Turning a fold-out paddle on a cabinet door must turn a latch cam behind it, through 90° and with up to 10 N m. Design the shaft between them. Depths run inward from the front of a 3 mm nylon thrust washer. A bearing with a 16 mm bore lies from 3 to 13 mm, sheet from 13 to 15 and a second washer from 15 to 18. The cam plate lies from 18 to 21 mm. An M10 lock nut on a 2 mm washer holds it, and the cam must not slip on the shaft. The paddle hinges on an 8 mm cross pin 10 mm in front of the datum, and straddles the shaft with a 14.4 mm slot. Folded out, it should stop square to the door, where its heel is 8 mm from the pin. Rain reaches the front. 600 a year.

Rain and bare sliding faces call for stainless steel 304. The part is mostly round, so it is turned from bar, then milled and reamed.

The head is 22 mm in diameter with flats 14 mm apart, which fit the paddle's slot; the 8 mm pin hole crosses them. A 30 mm collar behind the head bears on the nylon washer. It is 2 mm thick, so its front face lies 8 mm from the pin, just where the paddle's heel needs its stop.

The 15.9 mm shank runs in the bearing. At the cam, two flats 12 mm apart carry the torque, where 10 N m gives less than 30 MPa in torsion, and the step where they begin is the cam's seat. The shank ends 0.2 mm short of the cam's rear face, so the nut clamps the cam and not the shoulder. The M10 thread has a relief at that shoulder.

From collar to seat the shaft measures 18.4 mm. The two washers, the bearing and the sheet fill 18 mm of it, and 0.4 mm is end play. With a seat at 18 mm, a nylon washer that is slightly thick or swollen with rain would be pinched when the nut is tightened, and the latch would bind. Soaked nylon swells by up to about 3%, or 0.2 mm on the two washers together; the other 0.2 mm is for thick ones. The flats run to the end of the shank, at 21.2 mm. With the shaft pulled out, the cam lies from 18 to 21 mm; pushed in, it lies 0.4 mm deeper.

The model, in build123d:

```python
"""Latch shaft. z points out of the door; the collar bears on z = 0."""

from math import dist
from build123d import *

SHEET = 3
EDGE, ROD_CHAMFER = 0.5, 1  # chamfers
RUNNING = 0.1
END_PLAY = 0.2
SMALL_PIN = 8
CUP_DEPTH, CUP_T, BOSS_T = 30, 2, 10
BOSS_Y = CUP_DEPTH - CUP_T - BOSS_T
CAM_Y = 33
PADDLE_Y = 5
PLANES = {"x": Plane.YZ, "y": Plane.XZ, "z": Plane.XY}
X, Y, Z = Vector(1, 0, 0), Vector(0, 1, 0), Vector(0, 0, 1)
WAYS = {"x": X, "y": Y, "z": Z}


def boss(sketch, along, start, end, mode=Mode.ADD):
    """Extrudes a sketch along an axis. It is drawn in (y, z) for x, (x, z) for y and (x, y) for z."""
    extrude(Pos(WAYS[along] * min(start, end)) * (PLANES[along] * sketch), amount=abs(end - start), dir=WAYS[along], mode=mode)


def cut(sketch, along, start, end):
    boss(sketch, along, start, end, Mode.SUBTRACT)


def rounds(diameter, *centres):
    with BuildSketch() as sketch:
        with Locations(*(centres or [(0, 0)])):
            Circle(diameter / 2)
    return sketch.sketch


def rect(width, height, *centres, r=0):
    with BuildSketch() as sketch:
        with Locations(*(centres or [(0, 0)])):
            RectangleRounded(width, height, r) if r else Rectangle(width, height)
    return sketch.sketch


def flats(across):
    """What two flats take off a round."""
    return rect(10, 40, (-across / 2 - 5, 0), (across / 2 + 5, 0))


def outline(*corners):
    """A polygon; a third number rounds that corner."""
    with BuildSketch() as sketch:
        Polygon(*(corner[:2] for corner in corners), align=None)
        for radius in sorted({corner[2] for corner in corners if len(corner) == 3}):
            spots = [corner[:2] for corner in corners if corner[2:] == (radius,)]
            fillet([vertex for vertex in sketch.vertices() if any(dist((vertex.X, vertex.Y), spot) < 0.001 for spot in spots)], radius)
    return sketch.sketch


def lathe(*profile, mode=Mode.ADD):
    """Revolves (radius, z) corners about z."""
    revolve(Plane.XZ * outline(*profile), Axis.Z, mode=mode)


def chamfered_end(radius, z, edge=EDGE):
    """Corners of a turned end that looks away from z = 0, from its side to the axis."""
    return [(radius, z - edge if z > 0 else z + edge), (radius - edge, z), (0, z)]


WASHER = {10: (20, 10.5, 2), 16: (30, 17, 3)}
THREAD_PITCH = {6: 1, 8: 1.25, 10: 1.5, 12: 1.75, 16: 2}


def threaded_end(d, shoulder, tip, pitch=None):
    """Corners of a male thread: a relief of two pitches at the shoulder, and a chamfer at the tip."""
    pitch, way = pitch or THREAD_PITCH[d], 1 if tip > shoulder else -1
    deep, relief = round(0.7 * pitch, 1), shoulder + way * round(2 * pitch, 1)
    return [(d / 2 - deep, shoulder), (d / 2 - deep, relief), (d / 2, relief), (d / 2, tip - way * deep), (d / 2 - deep, tip)]


COLLAR_Y, LATCH_SHAFT_D, LATCH_HEAD_H, LATCH_COLLAR = BOSS_Y - WASHER[16][2], 16, 17, 2
HEAD_FLATS = 14
CAM_FLATS = 12
CAM_SEAT = COLLAR_Y - CAM_Y - 2 * END_PLAY  # play for each of the two nylon washers
LATCH_HEAD_D, LATCH_COLLAR_D = 22, 30
LATCH_THREAD = (10, CAM_SEAT - SHEET + END_PLAY, CAM_SEAT - 19)

r, head, collar = (LATCH_SHAFT_D - RUNNING) / 2, LATCH_HEAD_D / 2, LATCH_COLLAR_D / 2
with BuildPart() as piece:
    lathe(*chamfered_end(head, LATCH_HEAD_H, ROD_CHAMFER)[::-1], (head, LATCH_COLLAR), (collar, LATCH_COLLAR), (collar, 0), (r, 0), (r, LATCH_THREAD[1]), *threaded_end(*LATCH_THREAD), (0, LATCH_THREAD[2]))
    cut(flats(HEAD_FLATS), "z", LATCH_COLLAR, LATCH_HEAD_H)
    cut(flats(CAM_FLATS), "z", CAM_SEAT - SHEET, CAM_SEAT)
    cut(rounds(SMALL_PIN, (0, COLLAR_Y - PADDLE_Y)), "x", -HEAD_FLATS, HEAD_FLATS)

result = piece.part
```
